The user of a garden hose reel winds it by this handpiece, with up to 100 N and often with wet hands. It is held on a steel sleeve, 12 mm outside and 98 mm long, which spins on a fixed bolt; the two must turn together without glue. The sleeve's ends run against a bolt head and a nut, so nothing soft may reach past them. Sun, rain and frost are to be expected. Production is 20,000 a year.

Wet hands and weather point to EPDM rubber, which stands sun and frost. It is pressed in a two-part mould.

The bore is 11.2 mm, so the rubber stretches by 0.8 mm over the 12 mm sleeve and grips it without glue. At 96 mm the grip takes a whole hand and leaves 1 mm of sleeve bare at each end, so steel and not rubber rubs on the bolt head and nut.

The outside is a barrel, 27 mm across in the middle and 24 mm at the ends. It fills the palm, and the mould parts at the thickest place, so both halves release without added draft. The rubber is 7.9 mm thick in the middle. The outer end edges are rounded to 3 mm where the hand's sides rest.

The model, in CadQuery:

```python
"""Grip."""

import cadquery as cq

GRIP_D, GRIP_WAIST, GRIP_BORE, GRIP_L, GRIP_EDGE = 24, 27, 11.2, 96, 3

section = (
    cq.Sketch()
    .segment((GRIP_D / 2, GRIP_L / 2), (GRIP_BORE / 2, GRIP_L / 2))
    .segment((GRIP_BORE / 2, -GRIP_L / 2))
    .segment((GRIP_D / 2, -GRIP_L / 2))
    .arc((GRIP_D / 2, -GRIP_L / 2), (GRIP_WAIST / 2, 0), (GRIP_D / 2, GRIP_L / 2))
    .assemble()
    .vertices(">X")
    .fillet(GRIP_EDGE)
)

grip = cq.Workplane("XZ").placeSketch(section).revolve(360, (0, 0, 0), (0, 1, 0))

result = grip
```
